A cabinet door on a robot must stop at 95° before it strikes the painted skin: a 4 mm thick hooked stay on the door swings round and catches a fixed post under the cabinet's steel top plate. Below that plate's underside the stay runs between 47 and 51 mm, and while the door is being hung it passes 15 mm lower, under the post; the post's axis is 162 mm from the door's pivot, and the hook will be cut to suit its thickness. Reckon with 100 N pulled at the door's free edge, 532 mm from the pivot, and with 100 posts a year.

The pull at the door's edge grows at the hook to 100 × 532/162 = 328 N. It acts 49 mm below the plate, so the root sees 16 Nm.

A 16 mm round bar carries that at 16,100/402 = 40 MPa. A door thrown open hits harder than a steady pull, and this leaves room for it. A round post also meets the hook along a clean line whichever way it is turned, so it needs no alignment when it is welded to the plate.

The length is 55 mm. The stay's underside is at 51 mm, so the post reaches 4 mm past it and the hook can't slip under. While the door is hung, the stay's top passes at 62 mm, which leaves 7 mm free. The bar is S235, sawn square and deburred, with no other work, and is coated with the cabinet.

The part in build123d (millimetres):

```python
"""Stay post. z = 0 is its free lower end; the top plate's underside lies at z = 55."""

from functools import cache
from build123d import *

DECK_TOP = 700
DECK_T = 5
PLATE_T = 4
STAY_Z = 640
STAY_T = 4
STAY_POST = (16, 162, 10)
SKIN_TOP = DECK_TOP - DECK_T
FRAME_TOP = SKIN_TOP - PLATE_T
BOTTOM = (Align.CENTER, Align.CENTER, Align.MIN)
STAY_POST_L = FRAME_TOP - STAY_Z + STAY_T


@cache
def make_stay_post():
    with BuildPart() as part:
        Cylinder(STAY_POST[0] / 2, STAY_POST_L, align=BOTTOM)
    return part.part


result = make_stay_post()
```
